A work lamp sits at the top edge of each end of a site vehicle, where beams and boots hit it. It needs protection from above and from the sides, with its light left free. The same piece serves both ends: 300 a year.

Datum: the hull's top edge at that end.
- Below the edge the end wall is vertical. Behind it the deck rises, at 10.5 degrees in front and 7 degrees at the rear. Both are 6 mm steel.
- Lamp: 150 mm wide, from 25 mm below the edge to 8 mm above it, standing 25 mm out of the wall.
- The nearer of the two covers, at the rear, begins 35 mm behind the edge. Its recess for this piece reaches back to 41 mm and is 180 mm wide at the bottom.
- Load: 500 N from a foot on top.
- Rain, mud, hosing.

A roof on two cheeks, folded from one 3 mm S235 blank, covers the lamp on three sides and needs no tool of its own. It is welded to deck and wall.

It is 170 mm wide outside and 164 mm inside, so the lamp has 7 mm a side. The roof tilts 6 degrees down to the front, clears the lamp by 1.4 mm there, and ends about 3 mm beyond it. With 500 N in mid-span, 500 × 164 / 4 over a section modulus of 99 mm³ gives 207 MPa, below yield even without help from the cheeks.

The cheeks' lower edges follow the deck and then the wall, so they can be welded along both. They are cut for the 10.5 degree deck. At the rear a wedge of up to 2.4 mm stays open for the weld to fill. Reliefs free the ends of the bends at the back.

The cheeks taper downwards, and the lamp's lower edge stands 3 to 4 mm proud. A blow from straight ahead isn't covered.

The part in CadQuery (millimetres):

```python
"""Lamp guard. Its top is level here; the deck's edge lies GUARD_RISE under the origin."""

from math import radians, tan
import cadquery as cq

SIDES = RIGHT, LEFT = -1, 1
HOOD_FALL = 10.5
GUARD_W, GUARD_T, GUARD_TILT, GUARD_RISE, GUARD_RELIEF = 170, 3, 6, 15, 6


def bent_block(width, height, radius):
    """A block standing on z = -62, its two long top edges rounded."""
    return (
        cq.Workplane("XY", origin=(0, 0, -62))
        .box(80, width, height, centered=(True, True, False))
        .edges("|X and >Z")
        .fillet(radius)
    )


half, lean, fall = GUARD_W / 2, tan(radians(GUARD_TILT)), tan(radians(HOOD_FALL - GUARD_TILT))

sheet = bent_block(GUARD_W, 62, 3 + GUARD_T).cut(bent_block(GUARD_W - 2 * GUARD_T, 62 - GUARD_T, 3))

side_view = (
    cq.Workplane("XZ")
    .polyline([
        (-39, 1),
        (-39, -GUARD_RISE + 39 * fall),
        (0, -GUARD_RISE),
        (46 * lean, -GUARD_RISE - 46),
        (21, -GUARD_RISE - 44),
        (27, -8),
        (27, 1),
    ])
    .close()
    .extrude(half, both=True)
    .edges(cq.selectors.NearestToPointSelector((21, 0, -GUARD_RISE - 44)))
    .fillet(4)
)

# bend reliefs
reliefs = (
    cq.Workplane("XY")
    .pushPoints([(-39, side * half) for side in SIDES])
    .box(2 * GUARD_RELIEF, 4 * GUARD_T, 4 * GUARD_T)
)

result = sheet.intersect(side_view).cut(reliefs)
```
